Two of these sit in a charging recess on the nose of a robotic mower and meet the sprung pins of its dock.

Datum: the front face of the recess's plastic back wall is y = 0, with y rising behind it; z = 0 is the contact's lower end.

- The wall is 2.5 mm thick, with a slot 8.6 mm wide from z = -0.6 to 1.6.
- Behind the wall a block has its underside at z = 0.8, with a 2.3 mm hole for a 2.9 mm screw from below, at y = 7.5. The same screw must hold the lead's ring terminal.
- The pin meets the face at z = 10, and may stray 5 mm in height and 2 mm sideways.
- The face is bare, and upright within 5°.
- It goes in from the front and carries 2 A.
- Rain, wet grass and fertiliser reach it.
- 60,000 a year.

An L-shaped strip does the whole job: the upright leg is the contact face, and the other leg passes through the wall to the screw. No screw head then stands in the pin's way.

The strip is phosphor bronze C510, 0.8 mm thick. At 60,000 a year a progressive die pierces, bends and parts it; nickel plating after stamping keeps the face from tarnishing.

Brass C260 conducts about twice as well, but does not stand up to the fertiliser: ammonia from it cracks this brass where the bend has left it stressed, and the nickel has pores and wears under the pins. C510 resists such cracking, takes the same bend, and conducts amply for 2 A.

The face is 8 mm wide and 20 mm high. The outer bend radius of 1.6 mm takes the lowest part, so the flat runs from 1.6 to 20 mm and covers the pin's range of 5 to 15 mm. In width it leaves 2 mm beyond the stray on each side.

The tail is 12 mm long, with a 3.2 mm hole 7.5 mm behind the wall's face. Beside the hole 4.8 x 0.8 = 3.8 mm² remain, so 2 A makes about 0.5 A/mm².

The model, in FreeCAD:

```python
"""Charging contact. The upright leg's back lies on the recess's back wall (y = 0), its bare face at y = -0.8; the tail passes through the wall, and one screw behind the wall holds it and the lead's ring terminal."""

import math
import FreeCAD as App
import Part
from FreeCAD import Vector

CONTACT_W = 8
CONTACT_T = 0.8                 # phosphor bronze C510, nickel-plated after stamping; ammonia from fertiliser would crack brass at the bend
CONTACT_Z = (160, 180)
CONTACT_TAIL = 12
CONTACT_SCREW_Y = 7.5

CONTACT_BEND = 0.8

t, r, height = CONTACT_T, CONTACT_BEND, CONTACT_Z[1] - CONTACT_Z[0]


def point(y, z):
    return Vector(-CONTACT_W / 2, y, z)


def bend(start, end, radius):
    """An arc of the bend, about the centre that its inside and outside share."""
    d = radius * math.sqrt(0.5)
    return Part.Arc(start, point(r - d, t + r - d), end).toShape()


outside = bend(point(-t, t + r), point(r, 0), r + t)
tail = Part.makePolygon([point(r, 0), point(CONTACT_TAIL, 0), point(CONTACT_TAIL, t), point(r, t)])
inside = bend(point(r, t), point(0, t + r), r)
leg = Part.makePolygon([point(0, t + r), point(0, height), point(-t, height), point(-t, t + r)])

section = Part.Face(Part.Wire([outside] + tail.Edges + [inside] + leg.Edges))
contact = section.extrude(Vector(CONTACT_W, 0, 0))
contact = contact.cut(Part.makeCylinder(3.2 / 2, 3, Vector(0, CONTACT_SCREW_Y, -1)))

result = contact
Part.show(result)
```
